The body of a pneumatic actuator guides a 125 mm piston whose seal stands 126.2 mm across when free; measured from the rear end, the piston's two stops lie at 25 and 144 mm, and the front end is at 183 mm. Each end takes a 127.9 mm cover with an O-ring 129.2 mm across, held by a 128 × 4 mm DIN 472 ring whose inner face is 9 mm from that end, and the cover's full diameter reaches 19.8 mm in; four M12 bolts on a 114 mm square pass from the rear into a 142 mm square housing, 3/8 NPT elbows sit on one side 24.5 mm from each end, a valve bracket takes two M4 threads on the same side, 39.5 and 133 mm from the rear end, and switches on M3 square nuts must slide along another side. It works in room air at 0.55 MPa and must stand 1 MPa; 400 are needed a year.

Rails for the switches and a rib for the ports run the whole length, so an extruded 6063 section gives them for one die, which 400 a year repay. The section is 142 mm square, with sides sunk 3 mm between the corner lobes and a rib out to 82 mm from the axis for the NPT threads.

The ends are bored to 128 mm for the covers. Behind a switch slot 3.2 mm of wall is left there: 1 MPa × 64 / 3.2 = 20 MPa. The retaining-ring groove leaves only 1.2 mm behind the slot, but it lies outside the O-ring and sees no pressure.

Seals must not meet sharp edges on their way in. Ramps of 20° start at 130 mm for the covers' O-rings. At the front port the bore is relieved to 126.8 mm, so the piston's lip passes the port untouched, and a 15° cone then leads it into the bore. Honing, hard anodising and polishing finish the running surface.

The model, in FreeCAD:

```python
"""Cylinder tube."""

from math import radians, tan
import FreeCAD as App
import Part
from FreeCAD import Vector

TAP_DRILL = {3: 2.5, 4: 3.3, 5: 4.2, 6: 5, 8: 6.8, 12: 10.2}
DRILL_POINT = 140
MOUTH = 0.3  # countersink of a tapped hole
EDGE = 0.5  # lead-in and edge break of turned pieces
SIDE, TUBE_L, BORE = 142, 183, 125
HALF = SIDE / 2
CORNER, LOBE, SUNK = 8, 23, 3  # corner chamfer, corner lobe, depth of the sides between the lobes
RAIL_W, RAIL_MOUTH, RAIL_LIP, RAIL_SLOT_W, RAIL_DEEP = 9, 4.4, 1.4, 6, 3.8  # T slot for DIN 562 M3 square nuts
RIB_Y, RIB_W, RIB_FOOT = 82, 33, 38
BOLT_PITCH = 114
BOLT_HOLE = 12.5
BOLT_SEAT_D = 20
BOLT_SEAT_DEEP = 20
BOLTS = [(i * BOLT_PITCH / 2, j * BOLT_PITCH / 2) for i in (-1, 1) for j in (-1, 1)]
PORT_END = 24.5
PORT_Z = (PORT_END, TUBE_L - PORT_END)  # rear, front
PORT_D = 17.1
PORT_TAP = (13.8, 16)
PORT_DRILL = 14.7
PORT_WAY = 7
RIB_HOLE_Z, RIB_TAP = (39.5, 133), (7, 9)  # M4, for a valve bracket
SEAT_D, SEAT_DEEP = 128, 20  # seats of the end covers
CLIP_GROOVE_D, CLIP_GROOVE_W, CLIP_Z = 132, 4.15, 5  # DIN 472 128 x 4
CLIP_END = CLIP_Z + CLIP_GROOVE_W
RAMP_D, RAMP_ANGLE = SEAT_D + 2, 20  # leads a cover's O-ring in at the mouth, and again out of the retaining ring's groove
RAMP_L = (RAMP_D - SEAT_D) / 2 / tan(radians(RAMP_ANGLE))
RELIEF_D, RELIEF_Z, RELIEF_ANGLE = 126.8, PORT_Z[1] - PORT_WAY / 2 - 1, 15  # the piston's seal passes the port untouched and is then led into the bore
BORE_END_Z = RELIEF_Z - (RELIEF_D - BORE) / 2 / tan(radians(RELIEF_ANGLE))
# from a mouth to its seat, with a ramp on the groove's unloaded flank
MOUTH_IN = [(RAMP_D, 0), (SEAT_D, RAMP_L), (SEAT_D, CLIP_Z), (CLIP_GROOVE_D, CLIP_Z), (CLIP_GROOVE_D, CLIP_END),
            (RAMP_D, CLIP_END), (SEAT_D, CLIP_END + RAMP_L), (SEAT_D, SEAT_DEEP)]
TUBE_IN = (MOUTH_IN
           + [(BORE + 2 * EDGE, SEAT_DEEP), (BORE, SEAT_DEEP + EDGE), (BORE, BORE_END_Z), (RELIEF_D, RELIEF_Z), (RELIEF_D, TUBE_L - SEAT_DEEP)]
           + [(d, TUBE_L - z) for d, z in MOUTH_IN[::-1]])


def turned(outside):
    """A turned piece from its (diameter, z) list, from bottom to top, with both ends on the axis."""
    corners = [Vector(d / 2, 0, z) for d, z in outside]
    half = Part.Face(Part.makePolygon(corners + corners[:1]))
    return half.revolve(Vector(0, 0, 0), Vector(0, 0, 1), 360)


def point(d):
    return d / 2 / tan(radians(DRILL_POINT / 2))


def tapped(d, depths, drill=None):
    """A blind thread into -z: the depths of thread and drill."""
    (thread, depth), drill = depths, drill or TAP_DRILL[d]
    return turned([(0, -depth - point(drill)), (drill, -depth), (drill, -thread), (d, -thread), (d, -MOUTH), (d + 2 * MOUTH, 0), (0, 0)])


def on_rib(hole, z):
    """A hole into -z, moved to the face of the port rib."""
    place = App.Placement(Vector(0, -RIB_Y, z), App.Rotation(Vector(1, 0, 0), 90))
    return hole.transformed(place.toMatrix())


def tube_outline():
    """The extrusion: four corner lobes, a switch rail on three sides and the port rib on the fourth."""
    floor = HALF - SUNK
    lobe = [(floor, HALF - LOBE - SUNK), (HALF, HALF - LOBE), (HALF, HALF - CORNER)]
    rail = [(HALF - RAIL_DEEP, RAIL_SLOT_W / 2), (HALF - RAIL_LIP, RAIL_SLOT_W / 2), (HALF - RAIL_LIP, RAIL_MOUTH / 2), (HALF, RAIL_MOUTH / 2), (HALF, RAIL_W / 2), (floor, RAIL_W / 2)]
    rib = [(RIB_Y, RIB_W / 2), (floor, RIB_FOOT / 2)]
    corners = []
    for (c, s), middle in zip(((1, 0), (0, 1), (-1, 0), (0, -1)), (rail, rail, rail, rib)):
        half = middle + lobe
        corners += [Vector(x * c - y * s, x * s + y * c, 0) for x, y in [(x, -y) for x, y in half[::-1]] + half]
    return corners


outline = tube_outline()
tube = Part.Face(Part.makePolygon(outline + outline[:1])).extrude(Vector(0, 0, TUBE_L))
tube = tube.cut(turned([(0, 0)] + TUBE_IN + [(0, TUBE_L)]))
for x, y in BOLTS:
    tube = tube.cut(Part.makeCylinder(BOLT_HOLE / 2, TUBE_L, Vector(x, y, 0)))
    tube = tube.cut(Part.makeCylinder(BOLT_SEAT_D / 2, BOLT_SEAT_DEEP, Vector(x, y, 0)))
for z in PORT_Z:
    tube = tube.cut(on_rib(tapped(PORT_D, PORT_TAP, PORT_DRILL), z))
    tube = tube.cut(Part.makeCylinder(PORT_WAY / 2, RIB_Y / 2, Vector(0, -RIB_Y, z), Vector(0, 1, 0)))
for z in RIB_HOLE_Z:
    tube = tube.cut(on_rib(tapped(4, RIB_TAP), z))

result = tube.removeSplitter()
Part.show(result)
```
